When a 110 kg robot arm is raised from below to its mounting pad, two of these give its base an edge to be pushed against, so that its four screws find their threads. Pad and base flange are both 270 mm square; from the pad's mounting face, the pad reaches 44 mm up and the flange 24 mm down, and the pad's side has M8 threads, 11 mm deep, 20 mm above that face, in pairs 20 mm apart. A shove of 500 N from the lifting truck is the worst load, and 60 pieces cover a year.

The block only has to be square, stiff and cheap. Bright flat bar of 40 x 16 mm in S235 already has a good face, so I saw off 62 mm, drill two holes and blacken it.

Of the 62 mm, 40 lie against the pad and 22 hang below it. The flange's edge is therefore backed over 22 of its 24 mm, and the block ends 2 mm short of the flange's underside.

Two 9 mm clearance holes match the pad's threads. Counterbores 9 mm deep sink the M8 heads below the surface, where the truck can't catch them. They leave 7 mm under each head, so an M8 x 16 reaches 9 mm into the 11 mm thread and doesn't bottom.

The part in CadQuery (millimetres):

```python
"""Stop block, drawn on its back: y is up from the pad's mounting face, z points out from the pad's side."""

import cadquery as cq

CLEAR = {3: 3.4, 4: 4.5, 5: 5.5, 6: 6.6, 8: 9, 10: 11, 12: 13.5, 16: 17.5}
BLOCK_W = 40
BLOCK_H = 62
BLOCK_T = 16
BLOCK_DROP = 22
BLOCK_SCREWS = [(-10, 20), (10, 20)]

block = (
    cq.Workplane("XY", origin=(0, -BLOCK_DROP, 0))
    .box(BLOCK_W, BLOCK_H, BLOCK_T, centered=(True, False, False))
    .faces(">Z")
    .workplane(origin=(0, 0, 0))
    .pushPoints(BLOCK_SCREWS)
    .cboreHole(CLEAR[8], 14, 9)
)

result = block
```
